Service door of a dusty workshop's control cabinet. It has no hinges; an electrician lifts it off. Datum: middle of the front, floor, in mm.

- Opening: 476 wide, from z 80 to 891, in a front wall 1.9 thick. The door lies flush in it, against a frame behind.
- Two upright ribs with hooks, fixed on behind at x = ±218, rest on the sill and carry the door.
- A foam seal presses on the door's back. Its outer edge runs at x = ±230.5, z 99.5 and 830.5.
- Two M6 fasteners close it at x = ±105, z 841, into threads in the frame.
- With these out, the door leans forward at the top and is lifted about 9 to unhook.

The ribs give stiffness and the hooks carry the weight, so the door itself can be a flat blank. It is laser-cut from 1.9 mm DC01, the thickness of the front wall, and so lies flush without a fold.

It measures 468 x 803 mm, which leaves a 4 mm gap all round. That is less than the 9 mm lift, but the door leans out first, and its top edge then passes in front of the wall. It weighs 468 x 803 x 1.9 mm x 7.85 g/cm³ = 5.6 kg.

The two 6.6 mm holes lie above the seal, so dust that enters them stays outside the cabinet.

The part in build123d (millimetres):

```python
"""Door."""

import math
from typing import NamedTuple
from build123d import *

UP = (0, 0, 1)
RIGHT = (1, 0, 0)
REAR = (0, 1, 0)
SIDES = (1, -1)
LOW = (Align.CENTER, Align.CENTER, Align.MIN)


class Screws(NamedTuple):
    """A pattern of like screws: where their heads bear, and the way their shanks point."""
    head: str
    d: int
    length: int
    way: tuple
    points: list


def against(way):
    return tuple(-w for w in way)


SHEET = 1.9
CLEAR = {3: 3.4, 4: 4.5, 5: 5.5, 6: 6.6, 8: 9}  # ISO 273
COUNTERBORE = {3: 6.5, 4: 8, 5: 10, 6: 11, 8: 15}
DOOR_X = 234
DOOR_ZS = (84, 887)
DOOR_SCREWS = Screws("button", 6, 12, REAR, [(s * 105, 0, 841) for s in SIDES])


def at(point, way=UP, x_way=None):
    return (Plane(point, x_way, way) if x_way else Plane(point, z_dir=way)).location


def rounds(points, way, d, length, mode=Mode.ADD):
    with Locations(*[at(p, way) for p in points]):
        Cylinder(d / 2, length, align=LOW, mode=mode)


def holes(points, way, d, depth):
    rounds(points, way, d, depth, Mode.SUBTRACT)


def clearance(screws, sunk=False):
    holes(screws.points, screws.way, CLEAR[screws.d], screws.length)
    if sunk:
        holes(screws.points, against(screws.way), COUNTERBORE[screws.d], 40)


def corner(a, b, c, radius, offset=0.0):
    """Start, middle and end of the arc that rounds corner b, moved to the left by offset."""
    u, v = (b - a).normalized(), (c - b).normalized()
    turn = math.atan2(u.cross(v).Z, u.dot(v))
    hand = math.copysign(1, turn)
    centre = b - u * radius * math.tan(abs(turn) / 2) + Vector(-u.Y, u.X) * radius * hand
    return [centre + Vector(w.Y, -w.X) * (radius * hand - offset) for w in (u, (u + v).normalized(), v)]


def face_through(stations):
    """A face whose rim runs through points and arcs."""
    edges = [Edge.make_three_point_arc(*s) for s in stations if len(s) == 3]
    edges += [Edge.make_line(s[-1], n[0]) for s, n in zip(stations, stations[1:] + stations[:1]) if (s[-1] - n[0]).length > 1e-6]
    return Face(Wire(edges))


def outline(points):
    """A polygon; a third number rounds that corner."""
    p = [Vector(q[:2]) for q in points]
    return face_through([corner(p[k - 1], p[k], p[(k + 1) % len(p)], q[2]) if len(q) > 2 else [p[k]] for k, q in enumerate(points)])


def rectangle(us, vs, radius=0):
    return outline([(u, v, radius)[:3 if radius else 2] for u, v in ((us[0], vs[0]), (us[1], vs[0]), (us[1], vs[1]), (us[0], vs[1]))])


def prism(way, span, section, mode=Mode.ADD):
    """Extrudes a section along x (drawn in y, z), y (drawn in x, z) or z."""
    plane = {RIGHT: Plane.YZ.offset(span[0]), REAR: Plane.XZ.offset(-span[0]), UP: Plane.XY.offset(span[0])}[way]
    extrude(plane * section, span[1] - span[0], dir=way, mode=mode)


with BuildPart() as door:
    prism(REAR, (0, SHEET), rectangle((-DOOR_X, DOOR_X), DOOR_ZS, 2))
    clearance(DOOR_SCREWS)

result = door.part
```
